Design the pin that joins a balancer's rod to the fork behind a robot's arm, where it carries 11 to 30 kN across its axis. From the outer cheek's outside face, the pin meets a 50 mm bore to 48 mm deep, then a bearing's inner ring from 61 to 89 mm, which sits on a sleeve of 30 mm bore that runs on to 100.6 mm, and last a 30 mm bore in the inner cheek from 101 to 122 mm. It must stop the ring at 61 mm, go in by hand from outside, and stay put by way of three M6 threads on a 65 mm circle in an 82 mm face; the bearing does the turning, the hall is dusty, and the yearly need is 100.

Everything enters from one side, so the pin steps down along its length: 49.95 mm in the outer cheek, then 29.95 mm through sleeve and inner cheek. The 0.05 mm of play lets it slide in by hand. The step at 61 mm is a 42 mm shoulder that stops the bearing's ring, and a cone 8 mm long leads from it to the full diameter.

Taken as a beam between the middles of the cheeks, the thin part sees 30 kN × 51 × 36 / 87 mm = 0.63 kN m, about 240 MPa. That calls for 42CrMo4 rather than mild steel.

The thin part meets the shoulder in a radius of 1 mm. No wheel can grind a sharp corner, and it would be a notch where the pin still bends with 30 kN × 36 / 87 × 37 mm = 0.46 kN m, about 175 MPa. The sleeve clears the radius, for it starts 0.4 mm behind the ring's face and its bore has a 0.8 mm chamfer.

A head of 79 mm, 8 mm thick, fits the 82 mm face and takes the three screws, which only keep the pin from creeping out or turning. The pin is turned and drilled, and its seats and shoulder are ground. Phosphate protects the seats, and paint the head.

CAD program (build123d, mm):

```python
"""Ear pin."""

import math
from collections import namedtuple
from build123d import *

def polar(r, angle):
    return r * math.cos(math.radians(angle)), r * math.sin(math.radians(angle))


def inset(circles, by):
    return [(u, v, r - by) for u, v, r in circles]


def rounded(points, r=0):
    """A polygon's outline; a third number gives that corner a radius of its own."""
    if sum(a[0] * b[1] - b[0] * a[1] for a, b in zip(points, [*points[1:], points[0]])) < 0:
        points = points[::-1]
    circles = []
    for before, p, after in zip([points[-1], *points], points, [*points[1:], points[0]]):
        corner, radius = Vector(*p[:2]), p[2] if len(p) > 2 else r
        a, b = (Vector(*before[:2]) - corner).normalized(), (Vector(*after[:2]) - corner).normalized()
        centre = corner + (a + b) * (radius / abs(a.cross(b).Z)) if radius else corner
        circles.append((centre.X, centre.Y, -math.copysign(radius, a.cross(b).Z)))
    return circles


def normals(circles):
    """The outward direction, in degrees, of the straight that follows each circle."""
    return [math.degrees(math.atan2(b[1] - a[1], b[0] - a[0]) - math.acos((a[2] - b[2]) / math.dist(a[:2], b[:2])))
            for a, b in zip(circles, [*circles[1:], circles[0]])]


def outline(circles):
    if len(circles) == 1:
        return Face(Wire.make_circle(circles[0][2], Plane((*circles[0][:2], 0))))
    ways, edges = normals(circles), []
    touch = lambda c, angle: Vector(*c[:2]) + Vector(*polar(c[2], angle))
    for k, c in enumerate(circles):
        if c[2]:
            sweep = (ways[k] - ways[k - 1]) % 360 - 360 * (c[2] < 0)
            edges.append(Edge.make_three_point_arc(*(touch(c, ways[k - 1] + sweep * f) for f in (0, 0.5, 1))))
        edges.append(Edge.make_line(touch(c, ways[k]), touch(circles[(k + 1) % len(circles)], ways[k])))
    return Face(Wire(edges))


def ring(count, d, phase=0, centre=(0, 0)):
    return [(centre[0] + u, centre[1] + v) for u, v in (polar(d / 2, phase + 360 * k / count) for k in range(count))]


Seat = namedtuple("Seat", "axis shape mouth floor width fit", defaults=(None, None))
Undercut = namedtuple("Undercut", "axis shape mouth floor cutter neck stock entry", defaults=[(0, 0)])
Bevel = namedtuple("Bevel", "axis shape mouth floor window", defaults=[False])
Holes = namedtuple("Holes", "axis points mouth end d kind through pitch frame sunk", defaults=("drill", False, None, Location(), False))
LEAD_IN = 0.8
RUN_PLAY = 0.05
EDGE_BREAK = 0.5
PITCH = {4: 0.7, 5: 0.8, 6: 1, 8: 1.25, 10: 1.5, 12: 1.75, 16: 2, 20: 2.5, 24: 3}
CLEAR = {4: 4.5, 5: 5.5, 6: 6.6, 8: 9, 10: 11, 12: 13.5, 16: 17.5, 20: 22}
DRILL_POINT = 0.3  # of the diameter, at 118 degrees
BALANCER_Y = -185
EAR_BEARING = (35, 72, 28)
PIN_D = 50
EAR_NEAR = -260
EAR_FAR = -138
EAR_PIN_D = 30  # through the spacer and the fork's inner cheek
PIN_SCREWS = ring(3, 65)
CUT, ASIDE = Mode.SUBTRACT, Mode.PRIVATE


def across(axis, level, centre=(0, 0)):
    plane = {"x": Plane.YZ, "y": Plane.XZ, "z": Plane.XY}[axis].offset(-level if axis == "y" else level)
    return Plane(plane.from_local_coords(tuple(centre)), plane.x_dir, plane.z_dir)


def heading(axis, way=1):
    return Vector(*(math.copysign(1, way) * (axis == name) for name in "xyz"))


def at(axis, level, centre=(0, 0), way=1, turn=0):
    """A place whose z points along the axis, or against it."""
    plane = across(axis, level, centre)
    return Location(Plane(plane.origin, plane.x_dir, heading(axis, way))) * Rot(0, 0, turn)


def pad(axis, circles, start, end, edges=(0, 0), mode=Mode.ADD):
    """Extrudes an outline; edges are the radii round its two ends."""
    solid = extrude(across(axis, start) * outline(circles), abs(end - start), dir=heading(axis, end - start), mode=ASIDE).solid()
    for level, radius in zip((start, end), edges):
        if radius:
            solid = solid.fillet(radius, [e for e in solid.edges() if abs((e @ 0.5).dot(heading(axis)) - level) < 0.01])
    add(solid, mode=mode)
    return solid


def spin(axis, profile, centre=(0, 0), mode=Mode.ADD):
    """Revolves a profile of (radius, level[, corner radius])."""
    plane = across(axis, 0, centre)
    side = Plane(plane.origin, -plane.y_dir, heading(axis).cross(plane.y_dir))
    solid = revolve(side * outline(rounded(profile)), Axis(plane.origin, heading(axis)), mode=ASIDE).solid()
    add(solid, mode=mode)
    return solid


def drilled(holes):
    """The drill for these holes, and how deep its full diameter goes."""
    pitch, depth = holes.pitch or PITCH.get(holes.d, 0), abs(holes.end - holes.mouth)
    d, further = {"drill": (holes.d, 0), "spot": (holes.d, 0), "tap": (round(holes.d - pitch + 0.01, 1), 2.5 * pitch), "ream": (holes.d - (0.2 if holes.d < 13 else 0.5), 0)}[holes.kind]
    return d, depth + (0 if holes.through else further)


def machine(features):
    """Cuts seats, bevels and holes, in the order listed."""
    for f in features:
        if isinstance(f, Bevel):
            rim = (across(f.axis, f.mouth) * outline(f.shape)).outer_wire()
            level = edges().filter_by(lambda e: abs((e @ 0.5).dot(heading(f.axis)) - f.mouth) < 0.01)
            chamfer([e for e in level if rim.distance_to(e @ 0.5) < 0.01], abs(f.mouth - f.floor))
            continue
        if isinstance(f, Undercut):
            pad(f.axis, f.shape, f.mouth, f.floor, mode=CUT)
            continue
        if isinstance(f, Seat):
            way, (u, v, r) = math.copysign(1, f.mouth - f.floor), f.shape[0]
            inner = r - f.width if f.width else 0
            if f.fit:
                edge, side, flare = (r, inner, LEAD_IN) if f.fit == "bore" else (inner, r, -LEAD_IN)
                spin(f.axis, [(side, f.floor), (edge, f.floor), (edge, f.mouth - way * LEAD_IN), (edge + flare, f.mouth), (side, f.mouth)], (u, v), CUT)
            else:
                face = outline(f.shape) - outline(inset(f.shape, f.width)) if f.width else outline(f.shape)
                extrude(across(f.axis, f.floor) * face, abs(f.mouth - f.floor), dir=heading(f.axis, way), mode=CUT)
            continue
        (d, deep), depth = drilled(f), abs(f.end - f.mouth)
        tail = [(0, depth)] if f.through or f.kind == "spot" else [(d / 2, depth)] * (d < f.d) + [(d / 2, deep)] * (deep > depth) + [(0, deep + DRILL_POINT * d)]
        lip = [(f.d / 2 + EDGE_BREAK, 0), (f.d / 2, EDGE_BREAK)] if f.sunk else [(f.d / 2, 0)]
        tool = spin("z", [(0, 0), *lip, (f.d / 2, depth), *tail], mode=ASIDE)
        add([f.frame * at(f.axis, f.mouth, p, f.end - f.mouth) * tool for p in f.points], mode=CUT)


def clearance(axis, points, mouth, end, size):
    return Holes(axis, points, mouth, end, CLEAR[size], through=True)


EAR_PIN_R, PIN_L, PIN_HEAD, PIN_SHOULDER = (PIN_D - RUN_PLAY) / 2, EAR_FAR - EAR_NEAR, 8, EAR_NEAR - BALANCER_Y + EAR_BEARING[2] / 2
EAR_TIP = (EAR_PIN_D - RUN_PLAY) / 2
EAR_ABUTMENT = 21
EAR_PIN = [(0, -PIN_L), (EAR_TIP - 1, -PIN_L), (EAR_TIP, 2 - PIN_L), (EAR_TIP, PIN_SHOULDER, 1), (EAR_ABUTMENT, PIN_SHOULDER),  # the corner's radius clears the sleeve's chamfer
           (EAR_PIN_R, PIN_SHOULDER + 8), (EAR_PIN_R, 0), (39.5, 0), (39.5, PIN_HEAD - 1), (38.5, PIN_HEAD), (0, PIN_HEAD)]
EAR_PIN_CUTS = [clearance("z", PIN_SCREWS, PIN_HEAD, 0, 6)]
profile = EAR_PIN
features = EAR_PIN_CUTS

with BuildPart() as piece:
    spin("z", profile)
    machine(features)

result = piece.part
```
